- Closes the outer side of a robot wheel's hub, 97 mm across, and keeps its eight roller pins in place.
- Datum: wheel axis and outer face, depths inward.
- Hub body: rim face at depth 2; inside it a 93.4 mm bore, down to a face at depth 8.75.
- Pins: 3 mm, 28 long, tangent at radius 42.75, every 45°. They lie in open slots, their tops level with that face.
- Rollers on the pins: 23.5 across, 20.5 long over their bushes; they must turn freely.
- Hub body has M3 nuts on an 80 mm circle, midway between rollers. The axle flange behind it has M2 threads on a 53 mm circle, 11.25° anticlockwise from each roller, seen from outside.
- The axle's 10 mm nose carries a 6900 N bearing (22 × 6; snap-ring groove 0.8 wide, 20.8 across its floor, 1.05 from the bearing's inner face), flush with the outer face, which centres this part.
- Another robot may push inward with 200 N at radius 40. Indoor use; 160 a year.

The cover has to hold pins, centre itself and take knocks, so I mill it from acetal, which is light and gives a little under a blow.

A 2 mm rim lies on the hub body. Behind it a spigot of 93.3 mm slips into the 93.4 mm bore and reaches the face level with the pins. Closing the cover therefore traps all eight, with no fastener of their own.

Eight notches, 21 mm wide, clear the 20.5 mm rollers, and their walls keep the bush flanges in. Their corners have the cutter's 1.6 mm radius. The M3 heads sink 3.3 mm into the solid spokes between the notches. The M2 screws pass inside the notch floors.

Acetal loosens its grip when warm, so the bearing seat is 0.1 mm under size. A bead 0.25 mm high also snaps into the bearing's groove. Between the bearing boss and the M2 screws, a ring is cut away to a 2.5 mm web to save mass.

CAD program (CadQuery, mm):

```python
"""Hub cover. z counts outward from the wheel's back face; the outer face, the brief's datum, lies at z = 20.5."""

import math
import cadquery as cq

LEAD = 0.4  # usual lead-in chamfer; the bearing seat has twice this
CLEARANCE = {2: 2.4, 3: 3.4, 4: 4.5}
BEARINGS = {  # bore, outside, width, inner ring
    6900: (10, 22, 6, 13.8), 688: (8, 16, 5, 10.6), 686: (6, 13, 5, 8.2), 695: (5, 13, 4, 7.6), 684: (4, 9, 4, 5.6)}
_, AXLE_SEAT, AXLE_BEARING_W, _ = BEARINGS[6900]
WHEEL_R = 54.5
ROLLERS = 8
SPOKE_ANGLE = 180 / ROLLERS
PIN_D = 3
HUB_R, HUB_T, HUB_CHAMFER = 48.5, 20.5, 1
COVER_T = 2  # the cover's rim; the seam lies this far under the face
SPLIT = (HUB_T + PIN_D) / 2  # the two halves meet on top of the pins
LIP_R, HUB_BORE = 46.7, 46
SPIGOT_R, WHEEL_SEAT = LIP_R - 0.05, AXLE_SEAT - 0.1  # the cover slips in; the bearing stays tight in warm acetal
BEAD_D, BEAD_W, BEAD_UNDERCUT = 21.4, 0.6, 1.15  # a bead in the seat snaps into the bearing's snap-ring groove
COVER_WEB, COVER_BOSS = 2.5, 28
NOTCH_W, NOTCH_FLOOR, NOTCH_RISE = 21, 30, 0.8
NOTCH_CORNER = 1.6  # the cutter's radius
RIM_SCREW_R, RIM_SCREW_SINK, RIM_COUNTERBORE = 40, 3.3, 6.2
FLANGE_SCREW_R, FLANGE_SCREW_SINK, FLANGE_COUNTERBORE = 26.5, 0.5, 4
SEAT_SHOULDER_D = 19


def polar(radius, angle):
    return radius * math.cos(math.radians(angle)), radius * math.sin(math.radians(angle))


RIM_SCREWS = [polar(RIM_SCREW_R, (2 * k + 1) * SPOKE_ANGLE) for k in range(ROLLERS)]
FLANGE_SCREWS = [polar(FLANGE_SCREW_R, (2 * k + 0.5) * SPOKE_ANGLE) for k in range(ROLLERS)]


def notches():
    corner, out = NOTCH_FLOOR + NOTCH_RISE, WHEEL_R
    notch = (
        cq.Workplane("XY")
        .moveTo(corner, NOTCH_W / 2)
        .lineTo(out, NOTCH_W / 2)
        .lineTo(out, -NOTCH_W / 2)
        .lineTo(corner, -NOTCH_W / 2)
        .threePointArc((NOTCH_FLOOR, 0), (corner, NOTCH_W / 2))
        .close()
        .extrude(HUB_T)
        .edges("|Z").edges("<X").fillet(NOTCH_CORNER)
    )
    return cq.Workplane("XY").polarArray(0, 0, 360, ROLLERS).eachpoint(lambda loc: notch.val().moved(loc))


def bearing_seat():
    seat_r, bead_r, shoulder_r = WHEEL_SEAT / 2, BEAD_D / 2, SEAT_SHOULDER_D / 2
    floor = HUB_T - AXLE_BEARING_W
    bead = floor + BEAD_UNDERCUT
    return (
        cq.Workplane("XZ")
        .polyline([
            (0, HUB_T), (seat_r + 2 * LEAD, HUB_T), (seat_r, HUB_T - 2 * LEAD),
            (seat_r, bead + BEAD_W), (bead_r, bead + BEAD_W), (bead_r, bead), (seat_r, bead),
            (seat_r, floor), (shoulder_r, floor), (shoulder_r, 0), (0, 0)])
        .close()
        .revolve(360, (0, 0), (0, 1))
    )


lightening_ring = (
    cq.Workplane("XY", origin=(0, 0, SPLIT))
    .circle(HUB_BORE / 2)
    .circle(COVER_BOSS / 2)
    .extrude(HUB_T - SPLIT - COVER_WEB)
)

cover = (
    cq.Workplane("XY", origin=(0, 0, HUB_T))
    .circle(HUB_R).extrude(-COVER_T)
    .faces(">Z").edges().chamfer(HUB_CHAMFER)
    .union(cq.Workplane("XY", origin=(0, 0, SPLIT)).circle(SPIGOT_R).extrude(HUB_T - SPLIT))
    .cut(lightening_ring)
    .cut(notches())
    .cut(bearing_seat())  # seat of the 6900 N bearing
    .faces(">Z").workplane(origin=(0, 0, HUB_T))
    .pushPoints(RIM_SCREWS).cboreHole(CLEARANCE[3], RIM_COUNTERBORE, RIM_SCREW_SINK)
    .pushPoints(FLANGE_SCREWS).cboreHole(CLEARANCE[2], FLANGE_COUNTERBORE, FLANGE_SCREW_SINK)
)

result = cover
```
